A control drawer slides out of the front of a transfer cart. An upright on each side of its opening carries the drawer's rail, a guard plate below it and the edge of the front cover.

Datum: the rail's outer face (x = 0, away from the drawer), the front cover's inner face (y = 0, rearward) and the frame's underside (z = 0).
- Rail: M10 bolts at y = 60, z = -382 and -498. Guard plate: M10 at y = 60, z = -580 and -670. About 2 mm of shims go between.
- Cover: M10 screws from the front at x = 32, z = -64 and -667.
- On the left only, a latch keeper: M4 screws from the front at x = 18, z = -455 and -497.
- With the 100 kg drawer right out, each front upright takes about 0.8 kN downward.
- Nothing may hang below z = -720.

80 a year, left and right together.

The post needs one face toward the drawer and one toward the front, with room behind the first for bolt heads. A UPE 120 channel gives that: 120 × 60 outside, with a 5 mm back and 8 mm flanges. Its back, set 2 mm off the rail for the shims, has four 11 mm clearance holes on its middle line, and a spanner reaches them from the open side. The flange faces forward and is tapped for cover and keeper, since nobody gets behind it later.

The 0.8 kN is light for this section. What counts is that the post stays straight, so that the drawer runs freely.

It is S235, sawn to 715 mm and welded under the frame. A channel of the same outside but 10 mm thick all round is not a stock section, so there would be no bar to saw it from. UPE 120 is stock, and still carries the 0.8 kN and the threads with ease. Both flanges carry the M10 cover threads, so the same post turns round to serve left or right. The M4 holes are in one flange only; on the right-hand side they face the rear and stay empty.

The part in CadQuery (millimetres):

```python
"""Bay post."""

import cadquery as cq

SIDES = (-1, 1)
SHIM = 2  # the middle size of the shim sets that take up what welding leaves
SEAM = 795
CLEARANCE = 75
BAY_X = 492
POST_FOOT = CLEARANCE + 5
BAY_POST_W, BAY_POST_D, BAY_POST_T, BAY_FLANGE_T, BAY_POST_R = 60, 120, 5, 8, 12  # UPE 120: width, depth, back, flanges, root radius
POST_BACK = BAY_X + SHIM
SCREW_ZS = (128, 731)
KICK_ZS = (125, 215)
BOLT_Z = 319
KEEPER_X = -510
RUNNER_ZS = (297, 413)

KEEPER_SCREWS = [(KEEPER_X, BOLT_Z + s * 21) for s in SIDES]
POST_COVER_HOLES, POST_KEEPER_HOLES = [(BAY_POST_W / 2, z - POST_FOOT) for z in SCREW_ZS], [(-x - POST_BACK, z - POST_FOOT) for x, z in KEEPER_SCREWS]


def channel(bolt_zs):
    """A post of the control bay: its back lies toward the drawer, at y = 0, which is the brief's x = 2.

    Its foot is at z = 0, the brief's z = -715. The cover's side is x = -60 on the left-hand post and x = 60 on the right-hand one.
    """
    height = SEAM - POST_FOOT
    inside = (
        cq.Workplane("XY", origin=(0, BAY_POST_T, 0))
        .box(BAY_POST_D - 2 * BAY_FLANGE_T, BAY_POST_W - BAY_POST_T, height, centered=(True, False, False))
    )
    bolt_holes = (
        cq.Workplane("XZ")
        .pushPoints([(0, z - POST_FOOT) for z in bolt_zs])
        .circle(11 / 2)
        .extrude(-BAY_POST_T)
    )
    return (
        cq.Workplane("XY")
        .box(BAY_POST_D, BAY_POST_W, height, centered=(True, False, False))
        .cut(inside)
        .cut(bolt_holes)
    )


def make_bay_post():  # both flanges are tapped, so that it serves on either side
    cover_holes = cq.Workplane("YZ").pushPoints(POST_COVER_HOLES).circle(10 / 2).extrude(BAY_POST_D / 2, both=True)
    keeper_holes = cq.Workplane("YZ").pushPoints(POST_KEEPER_HOLES).circle(4 / 2).extrude(-BAY_POST_D / 2)
    return (
        channel(KICK_ZS + RUNNER_ZS)
        .edges("|Z").edges(">>Y[1]").fillet(BAY_POST_R)  # the two roots, between back and flanges
        .cut(cover_holes)
        .cut(keeper_holes)
    )


result = make_bay_post()
```
